- Stops a battery rattling in the open-ended bay of a small flying toy, and lets it slide in and out by hand.
- The battery is a soft pouch, 32 x 20 x 7.5 mm and 8.5 g. New ones run up to 7.8 mm thick, and old ones swell to 8.4.
- Measured from the bay's front wall, the roof is unbroken from 10 to 21.5 mm back; ahead of that it has vents, and behind it the bay's side walls end. The bay is 21 mm wide there.
- Between the roof and a 7.5 mm battery lying level on the floor there is 1.4 mm.
- The battery enters from the rear and rubs along this part at every change.
- 200,000 a year, placed by hand.

The gap above the battery varies from 1.4 mm down to about 0.5 as the pouch swells, so the filler must squash a long way without crushing the pouch. Soft foam 2 mm thick does that: it is pressed to 1.4 mm by a normal battery and to about a quarter of its height by a swollen one.

It is 8 mm long, which fits the unbroken part of the roof with room for careless placing. At 14 mm wide it bears on the middle of the pouch and stays clear of its edges. The corners are rounded to 1 mm, so the sliding battery has no sharp corner to peel.

Self-adhesive strip, cut on a steel-rule die, needs no other fastening. The sticky face goes to the roof.

The part in CadQuery (millimetres):

```python
"""Cell pad. Self-adhesive foam; its sticky face is z = 0."""

import cadquery as cq

WALL = 1.0
PAD_L = 8
PAD_W = 14
PAD_T = 2

result = (
    cq.Workplane("XY")
    .rect(PAD_L, PAD_W)
    .extrude(-PAD_T)
    .edges("|Z")
    .fillet(WALL)
)
```
